- Closes the access pocket over a tilt pivot, one on each side of a robot's camera.
- Datum: the camera's upright axis; distances run outward along the tilt axis.
- Pocket: 34 mm across, in a painted nylon housing whose curved surface stands at 70 mm on the tilt axis and falls to about 64 mm at the pocket's upper edge.
- Screw heads and a lead inside reach out to 62.5 mm.
- On one side of the camera the lead enters through a slot in the pocket's lower wall, 14 mm wide, from 55.5 to 66 mm.
- Must keep out rain and the hose, yet come off in a workshop and be used again.
- No load but knocks.
- 200 a year, in the housing's colour.

Screws would need room that the pocket's contents take up, so the cap is set in silicone, which seals and still lets go. PA12, sintered and painted, matches the housing and needs no tool.

The cap is 33 mm across, which leaves 0.5 mm all round for silicone and a skirt of 1.5 mm. Sintered sizes vary by about 0.3 mm either way, so a cap of 33.6 mm could overlap its pocket by 0.2 mm across even before paint; at 33 mm at least 0.4 mm across stays free for paint and silicone. The skirt gives the bead some depth, but less than 1 mm at the pocket's upper edge, where the seal must be tested. It reaches in to 63 mm, 0.5 mm short of the lead, and the hollow inside it adds 3.5 mm of room over the screws. At the lead's slot the pocket's wall begins only at 66 mm and the rim's rounding at 67.2 mm, so the bead is just 1.2 mm deep there, and must be tested too.

Nothing in the pocket stops the cap: 0.5 mm too deep it presses on the lead, and 0.7 mm too far out it leaves the pocket's upper edge. So it is set with a straightedge, held upright on the housing below the pocket over 3 mm of packing, that meets the knob's end; tape holds it while the silicone cures.

The outer face rises slightly from rim to middle, so water runs off. A knob 14 mm across stands at its centre and ends at 73 mm, 3 mm proud of the housing, which gives a grip for working the cap loose once a thin blade has cut the bead. At the lead's slot the blade must go in no more than 5 mm from the housing's surface, to 65 mm, or it may cut the lead. The rim is rounded to 2 mm, but the knob to 0.5 mm, which leaves it 2.5 mm of straight side for pliers; a rounding of 2 mm would leave only 1 mm, too little to hold.

CAD program (CadQuery, mm):

```python
"""Pivot cap. z runs outward along the tilt axis; z = 0 lies 66 mm from the camera's upright axis."""

import cadquery as cq

result = (
    cq.Workplane("XZ")
    .polyline([(0, 0.5), (15, 0.5), (15, -3), (16.5, -3), (16.5, 3), (7, 4), (7, 7), (0, 7)])     # 0.5 mm all round is left for silicone
    .close()
    .revolve(360, (0, 0, 0), (0, 1, 0))
    .edges(cq.selectors.NearestToPointSelector((0, 0, 3)))
    .fillet(2)
    .edges(">Z")
    .fillet(0.5)
)
```
